- Locks a ratchet gear in either direction by wedging between it and a pocket wall. Datum: drive axis; x toward the lever, z from mid-thickness.
- Gear: 60 teeth of 72°, tips at R10.25, roots at R9.8.
- Pocket: z −3.1 to 3.0; flat walls 10.4 mm from the axis, normals at ±67.3°.
- Lever axis at x 18: 7.9 mm barrel above z −0.8; 4.2 mm waist from there to z −2.1; below, a lip that reaches 3.95 mm from the axis on the pusher's side and less elsewhere. The pawl must keep the lever from rising.
- Pusher in the lever, at z 1.15: 3 mm thick, R0.9 nose, pointing 35° to either side. Its nose reaches 6.4 mm from the lever's axis with 5.3 N and can retreat 2.2 mm. It must snap across and hold its side.
- 20 kN at the teeth at proof load; greased.
- 50,000 a year.

Fine teeth, two curved seats and a shelf in a part some 14 mm wide would take many cuts, so at 50,000 a year it is metal injection moulded in 42CrMo4 and hardened. Its flat top is the face it is sintered on.

Thirteen teeth engage 0.37 mm deep over 6 mm of height: 20,000 / (13 × 6 × 0.37) = 690 MPa on average. The two flanks are mirror images. Turned 4° either way, one of them lies flat on its wall.

The back has two R1 seats, just wider than the pusher's nose. The ridge between them stands 4.8 mm from the lever's axis, so the pusher is pressed in about 1.6 mm there and springs off to one side.

Below the seats a 1 mm shelf enters the lever's waist with 0.15 mm above and below. The lip lies under it, so the lever stays down.

The model, in OpenSCAD:

```openscad
// Pawl. Origin on the drive axis, as it lies in mesh.

$fn = 96;

HEAD_T = 11.8;
LEVER_X = 18;
POCKET = [10.4, 4.8];  // the pocket is a teardrop: its front and rear radius
POCKET_L = 14.5;  // between those two centres
ROOF_T = 2.9;  // over the pocket
RING_T = 1;
RING_LIP = 0.8;
END_PLAY = 0.1;
TEETH = 60;  // 72 degree teeth
TIP_R = 10.25;
ROOT_R = 9.8;
TIP_LAND = 0.16;
ROOT_LAND = 0.2;
THROW = 35;  // to each side
LIP_T = 0.9;
PAWL_SWING = 4;  // it wedges 4 degrees to either side
PAWL_TEETH = 13;
PAWL_GAP = 0.05;
PAWL_TIP_R = 9.88;
PAWL_BACK_X = 15;
PAWL_CORNER_R = 0.5;
NOTCH_X = 12.9;  // the notch for the lever's lip
SHELF_T = 1;  // the shelf over it
SHELF_GAP = 0.15;
SEAT_R = 1;  // the pusher's two seats
SEAT_ARM = 5.4;  // how far the one in use lies from the lever's axis
RIDGE_X = 13.2;  // the ridge between them
SEAT_FLARE = 45;  // the angle of their outer walls
COVER_T = 1;
TOP = HEAD_T / 2;
ROOF_Z = TOP - ROOF_T;
RING_Z = RING_LIP - TOP;
COVER_Z = RING_Z + RING_T;
FLOOR_Z = COVER_Z + COVER_T;  // the cover's inner face, as the gear's O-ring presses it onto the circlip
GEAR_Z0 = FLOOR_Z + END_PLAY / 2;
GEAR_Z1 = ROOF_Z - END_PLAY / 2;
FOOT_Z = GEAR_Z0 + END_PLAY / 2;
TOOTH_STEP = 360 / TEETH;
LEAN = THROW + PAWL_SWING;  // of the pusher against the pawl's centre line
CROSSING = LEVER_X * sin(PAWL_SWING) / sin(LEAN);  // from the lever's axis to where the two lines cross
SEAT_X = LEVER_X * cos(PAWL_SWING) - SEAT_ARM * cos(LEAN);
SEAT_Y = (SEAT_ARM - CROSSING) * sin(LEAN);
SHELF_Z = FOOT_Z + LIP_T + SHELF_GAP;
ARC_STEPS = 12;

function polar(r, angle) = [r * cos(angle), r * sin(angle)];

// Direction of the normal of a teardrop's straight side.
function tangent_angle(front, rear) = acos((front - rear) / POCKET_L);

function teeth_outline(grow = 0) =
    let (
        tip = TIP_LAND / 2 / TIP_R * 180 / PI,
        root = ROOT_LAND / 2 / ROOT_R * 180 / PI,
        tooth = [
            [ROOT_R, -root],
            [ROOT_R, root],
            [TIP_R, TOOTH_STEP / 2 - tip],
            [TIP_R, TOOTH_STEP / 2 + tip]
        ]
    )
    [for (k = [0 : TEETH - 1], p = tooth) polar(p[0] + grow, k * TOOTH_STEP + p[1])];

function seat_point(angle) = [SEAT_X, SEAT_Y] + polar(SEAT_R, angle);

wall = tangent_angle(POCKET[0], POCKET[1]) - PAWL_SWING;
end = PAWL_TEETH * TOOTH_STEP / 2;
reach = POCKET[0] - PAWL_GAP;
tip = polar(reach / cos(wall - end), end);
heel = (reach - PAWL_BACK_X * cos(wall)) / sin(wall);

module pawl() {
    translate([0, 0, GEAR_Z0])
        linear_extrude(height = GEAR_Z1 - GEAR_Z0)
            difference() {
                offset(r = PAWL_CORNER_R)
                    offset(delta = -PAWL_CORNER_R)
                        polygon([
                            [0, 0],
                            [tip[0], -tip[1]],
                            [PAWL_BACK_X, -heel],
                            [PAWL_BACK_X, heel],
                            tip
                        ]);
                polygon(teeth_outline(PAWL_GAP));
                circle(r = PAWL_TIP_R, $fn = 360);
            }
}

// two curves divided by a ridge, over which the pusher snaps
seat = seat_point(90 + SEAT_FLARE);
outer = seat + polar(5, SEAT_FLARE);
ridge_rise = RIDGE_X - (SEAT_X - SEAT_R);
ridge_r = (pow(ridge_rise, 2) + pow(SEAT_Y, 2)) / (2 * ridge_rise);  // tangent to the seat
ridge_sweep = asin(SEAT_Y / ridge_r);

module seats() {
    half = concat(
        [outer],
        [for (i = [0 : ARC_STEPS])
            seat_point(90 + SEAT_FLARE + (90 - SEAT_FLARE) * i / ARC_STEPS)],
        [for (i = [1 : ARC_STEPS - 1])
            [SEAT_X - SEAT_R + ridge_r, SEAT_Y]
                + polar(ridge_r, 180 + ridge_sweep * i / ARC_STEPS)]
    );
    other_half = [for (i = [len(half) - 1 : -1 : 0]) [half[i][0], -half[i][1]]];

    translate([0, 0, SHELF_Z + SHELF_T])
        linear_extrude(height = HEAD_T)
            polygon(concat(half, [[RIDGE_X, 0]], other_half));
}

module notch() {
    translate([NOTCH_X, -10, SHELF_Z - HEAD_T])
        cube([5, 20, HEAD_T]);
}

difference() {
    pawl();
    seats();
    notch();
}
```
